The dust bin of a small vacuum cleaner is closed at the top by a filter. Air passes upward through it at up to 0.3 kPa; dust must stay below.

Datum: the bin's centre line, y forward, mm. The filter lies on the floor of a T-shaped tray:
- Arms: walls at x ±74.3, y -2.8 and 31.8. Stem: walls at x ±45.8. Outer corners have radius 3, the two inner ones 10. The walls meet the floor in a 0.4 radius.
- An arched wall of radius 42.8, centred at y -62, stands in the stem.
- The air opening leaves a ledge 2.3 wide along the walls. In the stem it ends at an arc, from y -30 at the walls to y -11 in the middle, and solid floor follows. Two tongues of this floor, 15 wide, reach forward to y -9.5 at x ±21.
- A rigid frame is bonded on top, and when closed leaves 0.45 between itself and the ledge.
- Users tap the filter clean.
- 100,000 a year.

What matters here is a tight edge on a narrow ledge, and a surface that gives up its dust when tapped. Polyester felt does both, and a steel-rule die cuts it from the roll.

It is 0.5 mm thick, so the closed frame squeezes it by 0.05 mm all along the ledge. The outline follows the tray 0.4 mm inside its walls. That clears the radius in the corner, where the felt would otherwise ride up and leak, and still laps about 1.9 mm onto the ledge. The arched edge has radius 43.2, also 0.4 mm clear of its wall.

At the rear the sheet ends at y -44, 14 mm past the end of the opening at the walls. There it forms two strips about 6 mm wide beside the arch, which lie on solid floor. The sheet needs no holes, because the frame carries it.

The part in OpenSCAD (millimetres):

```openscad
// Filter sheet. The tray's floor is at z = 64.

$fn = 96;

ARM_X = 80.5;
ARM_Y0 = -9;
ARM_Y1 = 38;
STEM_X = 52;
STEM_Y = -61.5;
FAN = [0, -62];
GRILLE_OUT = 41;
GRILLE_Y = -45;
BIN_WALL = 1.5;
BIN_TRAY = 62.5;
FILTER_IN = 6.6;
FILTER_Z = BIN_TRAY + BIN_WALL;
FILTER_T = 0.5;


module rect(x0, x1, y0, y1) {
    translate([x0, y0]) square([x1 - x0, y1 - y0]);
}

// The T of the bin well.
module tee(grow, armpit = 4) {
    outer = max(7 + grow, 3);
    inner = max(armpit - grow, 3);
    offset(r = -inner) offset(delta = inner)
        offset(r = outer) offset(delta = grow - outer)
            union() {
                rect(-STEM_X, STEM_X, STEM_Y, ARM_Y1);
                rect(-ARM_X, ARM_X, ARM_Y0, ARM_Y1);
            }
}

// The sheet laps 1.9 over the bin's ledge.
module filter_plan(inset) {
    intersection() {
        difference() {
            tee(-inset);
            translate(FAN) circle(GRILLE_OUT + 2.2, $fn = 192);
        }
        rect(-99, 99, GRILLE_Y + 1, 99);
    }
}


translate([0, 0, FILTER_Z])
    linear_extrude(FILTER_T)
        filter_plan(FILTER_IN);
```
